- Shuts a scorpion into its carrier; pressed down with tongs, opens away from the sting.
- Datum: the carrier's nose and underside.
- Hinge: 2 mm pin, 55.5 mm back, 17.4 mm up; the ears stand 4.4 mm apart.
- Bed 14 mm up. Trunk trough 11 mm wide, floor 9 mm up, centred 38 mm back. Tail groove 6 mm wide, floor 8.5 mm up, from 1.2 mm behind the nose to the trough; the nose wall before it has only a notch for the tail, 2.6 mm wide and 5 mm at its top.
- Catches: 21.5 mm back, 5 mm long, 1.5 mm thick, outer faces 7.4 mm off centre; 0.5 mm teeth with undersides 18.35 and 19.15 mm up. Pinched together to open.
- Foam pads, bonded underneath: 22 x 8.6 x 5 mm for trunks of 3 to 6 mm, 18 x 4.6 x 2 mm for tails of 3 to 4 mm.
- A finger sweeps 16 mm up, 5 to 13.5 mm back; behind it a ridge, to 16.8 mm, leaves only the groove open.
- 360 a year.

Trunk and tail lie at different heights, and a finger passes over the tail, so the lid has two levels. A plate 1.8 mm thick covers the trunk 16.5 mm up. A tongue 5.4 mm wide drops into the tail groove with its top at 14.3 mm. That stays 1.7 mm under the finger, and about 0.5 mm with the lid on the upper teeth.

With the pads on, 2.5 mm is left for the trunk and 2.3 mm for the tail, so even the thinnest animal is held by foam. Two small feet rest on the bed and keep a hard push off a thin one.

Each catch comes up through a window whose outer edge narrows to a lip and hooks under a tooth. The window's inner edge stands 0.8 mm from the catch, enough to free the tooth, and stops a harder pinch before the catch breaks.

The knuckle, 4 mm wide, has a 2.2 mm bore to turn freely. Steps and lips like these print in resin, with the supports on the upper face.

The model, in build123d:

```python
"""Carrier lid. Hinged at the heel, far from the sting: its plate covers trunk and pincers, its tongue roofs the tail, and a pawl in each window takes a catch."""

from build123d import *

BED_H = 14
HEEL_X = 44
LID_Z, LID_T, LID_X, LID_HALF, LID_FEET, LID_PLAY = 16.5, 1.8, (17.3, 52.8), 9.3, (27, 7.5), 0.2
LID_PIVOT, LID_PIN, KNUCKLE_R, KNUCKLE_W = (55.5, LID_Z + LID_T / 2), (2, 8), 2.2, 4
TONGUE_X, TONGUE_Z, TONGUE_T, TONGUE_W = (1.6, 21), 12.8, 1.5, 5.4
CATCH_X = 21.5
CATCH_L = 5
CATCH_Y = 7.4
CATCH_T = 1.5
CATCH_ROOM = 0.8
TOOTH = 0.5
TOOTH_PITCH = 0.8
LOW = (Align.CENTER, Align.CENTER, Align.MIN)
UP = (0, 0, 1)
BACK = (0, 1, 0)


def at(x, y, z, axis=UP):
    """A place whose own z points along axis."""
    return Location(Plane((x, y, z), z_dir=axis))


def outline(points, plane=Plane.XY, corner=fillet):
    """A closed sketch through (x, y) or (x, y, radius) corners."""
    with BuildSketch(plane) as sketch:
        turn = sum(a[0] * b[1] - a[1] * b[0] for a, b in zip(points, [*points[1:], points[0]]))
        Polygon(*[p[:2] for p in (points if turn > 0 else points[::-1])], align=None)
        for p in points:
            if len(p) > 2:
                corner(sketch.vertices().sort_by_distance((*p[:2], 0))[0], p[2])
    return sketch.sketch


(front, rear), (tip, root), top = LID_X, TONGUE_X, LID_Z + LID_T
inner, outer = CATCH_Y - CATCH_T - CATCH_ROOM, CATCH_Y + TOOTH + 0.1
plan = [(front, LID_HALF, 1), (HEEL_X, LID_HALF, 6), (rear, KNUCKLE_W + 1, 1), (rear, KNUCKLE_W / 2), (LID_PIVOT[0], KNUCKLE_W / 2)]
window = [(inner, LID_Z), (outer, LID_Z), (outer, top - TOOTH_PITCH), (CATCH_Y + 0.05, top), (inner, top)]
with BuildPart() as lid:
    extrude(outline(plan + [(x, -y, *r) for x, y, *r in plan[::-1]], Plane.XY.offset(LID_Z)), amount=LID_T)
    extrude(outline([(tip, TONGUE_Z), (root, TONGUE_Z), (root, LID_Z), (front, LID_Z), (front, TONGUE_Z + TONGUE_T, 0.5), (tip, TONGUE_Z + TONGUE_T, 0.8)], Plane.XZ), amount=TONGUE_W / 2, both=True)
    for s in (-1, 1):
        extrude(outline([(s * y, z) for y, z in window], Plane.YZ.offset(CATCH_X)), amount=CATCH_L / 2 + 2 * LID_PLAY, both=True, mode=Mode.SUBTRACT)
        with Locations((LID_FEET[0], s * LID_FEET[1], BED_H)):
            Cylinder(1, LID_Z - BED_H, align=LOW)
    with Locations(at(LID_PIVOT[0], 0, LID_PIVOT[1], BACK)):
        Cylinder(KNUCKLE_R, KNUCKLE_W)
        Cylinder((LID_PIN[0] + LID_PLAY) / 2, KNUCKLE_W, mode=Mode.SUBTRACT)

result = lid.part
```
